Design the piece that holds a mower's stereo camera and the plastic fascia around it.

Datum: x from the middle, y back from the plane of the camera's back, z up from the lid bosses it stands on.
- Lid: two bosses at x ±22, y 18, for 3.5 mm screws from above.
- Camera, 92 x 24 mm: two M3 threads at x ±38, z 29, screwed from behind. Its cable leaves backward at x 22 on the right, z 29, with a 4.5 mm sheath.
- Fascia: two bosses at x ±66, z 9, ending in the camera's back plane, for 3.5 mm screws from behind.

Camera and fascia parts weigh under 0.3 kg. Allow for shocks of 5 g, so 15 N. The lenses mustn't shift after calibration. Damp air, no direct rain. Yearly need: 30,000.

Camera and fascia meet the bracket in one plane, so a single flat face can carry both and keep the lenses square to their window. The rest is a foot on the lid: an L of 1.52 mm aluminium 5052-H32, pierced and bent in a press. This alloy bends without cracking and doesn't rust.

The foot is 64 mm wide and 24 mm deep. A shock of 15 N at 30 mm from the bend gives 450 / 24.6 mm³ = 18 MPa, far below yield, so the setting holds.

Ears reach out to x ±72 for the fascia's screws. They start above the bend, so only the foot's width is bent. Higher up the face narrows to 96 mm, just wider than the camera. A 12 mm hole lets the cable straight out of the back. The camera's holes are 3.4 mm, the others 3.9 mm.

The model, in build123d:

```python
"""Camera bracket, drawn in the mower's place: the nose points to -y and the right side is -x. The brief's datum, the camera's back plane and the top of the lid bosses, lies at y = -378, z = 168."""

import math
from build123d import *

SIDES = (-1, 1)
SIDE, FRONT = Plane.YZ, Plane.XZ  # outlines in (y, z) grow along +x; outlines in (x, z) grow toward the nose
HOLE = 3.9
FASCIA_SCREWS = [(s * 66, 177) for s in SIDES]
LENS_Z = 197
CAMERA_BACK = 378
BRACKET = 1.52
BRACKET_Z = 168
CAMERA_SCREWS, BRACKET_SCREWS = [(s * 38, LENS_Z) for s in SIDES], [(s * 22, -360) for s in SIDES]
LID_Z = 216
LID_NOSE_Z = 162
LID_GROMMETS = [(-22, -332, LID_NOSE_Z), (-24, -14, LID_Z)]  # camera, receiver


def tan(degrees):
    return math.tan(math.radians(degrees))


def both(half):
    """A whole outline or pattern from its +x half."""
    return [*half, *((-p[0], *p[1:]) for p in reversed(half) if p[0])]


def outline(corners, inset=0.0, z=0.0):
    """A closed wire through corners (x, y, radius), moved inward by inset."""
    if sum(a[0] * b[1] - b[0] * a[1] for a, b in zip(corners, [*corners[1:], corners[0]])) < 0:
        corners = corners[::-1]
    points, bends = [Vector(c[0], c[1], z) for c in corners], []
    for k, corner in enumerate(corners):
        u, v = (points[k] - points[k - 1]).normalized(), (points[(k + 1) % len(points)] - points[k]).normalized()
        left, turn = Vector(-u.Y - v.Y, u.X + v.X), math.atan2(u.cross(v).Z, u.dot(v))
        p = points[k] + left * (inset / (1 + u.dot(v)))
        r = max(corner[2] - math.copysign(1, turn) * inset, 0.4) if corner[2:] and corner[2] else 0
        reach = r * math.tan(abs(turn) / 2)
        bends.append((p - u * reach, p + left.normalized() * math.copysign(r / math.cos(turn / 2) - r, turn), p + v * reach, r))
    edges = []
    for (a, m, b, r), following in zip(bends, [*bends[1:], bends[0]]):
        if r:
            edges.append(Edge.make_three_point_arc(a, m, b))
        edges.append(Edge.make_line(b, following[0]))
    return Wire(edges)


def block(corners, z0, z1, draft=0.0, inset=0.0):
    """A prism that has the outline at z0 and narrows toward z1 by the draft."""
    face, rise = Face(outline(corners, inset)), (0, 0, abs(z1 - z0))
    solid = Solid.extrude_taper(face, rise, draft) if draft else Solid.extrude(face, rise)
    return Pos(0, 0, z0) * (solid if z1 > z0 else solid.mirror(Plane.XY))


def post(at, d, z0, z1, draft=0.0):
    """A round post or hole from z0 to z1: d across at z1, wider toward z0 by the draft."""
    base, length = Plane((at[0], at[1], z0), z_dir=(0, 0, z1 - z0)), abs(z1 - z0)
    return Solid.make_cone(d / 2 + length * tan(draft), d / 2, length, base) if draft else Solid.make_cylinder(d / 2, length, base)


def across(profile, half=260):
    """A side outline (y, z) drawn right across the mower."""
    return SIDE * block(profile, -half, half)


BRACKET_FOOT, BRACKET_BEND = 24, 2
BRACKET_FACE = [(32, BRACKET_Z), (32, 175), (72, 172.5), (72, 186), (48, 192), (48, 208)]
BRACKET_HOLES = [*((at, HOLE) for at in FASCIA_SCREWS), *((at, 3.4) for at in CAMERA_SCREWS), ((LID_GROMMETS[0][0], LENS_Z), 12)]

t, r = BRACKET, BRACKET_BEND
section = [(-CAMERA_BACK + BRACKET_FOOT, BRACKET_Z), (-CAMERA_BACK, BRACKET_Z, r + t), (-CAMERA_BACK, 220), (-CAMERA_BACK + t, 220), (-CAMERA_BACK + t, BRACKET_Z + t, r), (-CAMERA_BACK + BRACKET_FOOT, BRACKET_Z + t)]
with BuildPart() as bracket:
    add(across(section, 80))
    add(FRONT * block(both([(BRACKET_FACE[0][0], BRACKET_Z - 1), *BRACKET_FACE[1:]]), 340, 390), mode=Mode.INTERSECT)
    add([FRONT * post(at, d, 370, 390) for at, d in BRACKET_HOLES] + [post(at, HOLE, BRACKET_Z - 1, BRACKET_Z + 3) for at in BRACKET_SCREWS], mode=Mode.SUBTRACT)

result = bracket.part
```
